The teeth of our track sprocket are on plastic discs, slid over a hub's 74 mm spigot. Six steel sleeves, 14 mm outside, pass through the discs on a 96 mm pitch circle and drive them. At the outer end, sleeves, disc face and spigot finish flush. Please design what closes that end: it keeps the discs on and ties the sleeves' ends together, so that they don't lean.

An M8 cap screw runs through each sleeve into the hub. Peak torque is 171 N m. The track's lugs dip into pockets that begin 67 mm from the axis. In the middle, a 38 mm washer and a bolt must stay reachable. Mud and stones get everywhere. 400 a year, two per machine.

Peak torque puts 171 / 0.048 / 6 = 594 N on each sleeve. If the outer ends were free, the sleeves would lean in the plastic, so all six screws clamp them to one stiff ring.

It is laser-cut from 4 mm S235 and powder coated. The outside diameter is 116 mm. That reaches past the sleeves' holes in the disc, so the disc can't creep out over them, and stays 9 mm inside the lug pockets. The bore is 75 mm, just larger than the spigot: the ring bears on sleeves and disc only, and the washer in the middle stays free.

Six 8.4 mm holes on the 96 mm circle leave about 6 mm of steel on either side. The ring is flat and symmetrical, so it can't be fitted the wrong way round.

The model, in CadQuery:

```python
"""Clamp ring. Ties the sleeves' outer ends and keeps the discs on."""

import cadquery as cq

HUB_D = 112
HUB_SEAT = 74
HUB_PCD = 96
HUB_SCREWS = 6
CLAMP_RING_T = 4

result = (
    cq.Workplane("XY")
    .circle(HUB_D / 2 + 2)
    .circle(HUB_SEAT / 2 + 0.5)
    .extrude(CLAMP_RING_T)
    .cut(
        cq.Workplane("XY")
        .polarArray(HUB_PCD / 2, 0, 360, HUB_SCREWS)
        .circle(8.4 / 2)
        .extrude(CLAMP_RING_T)
    )
)
```
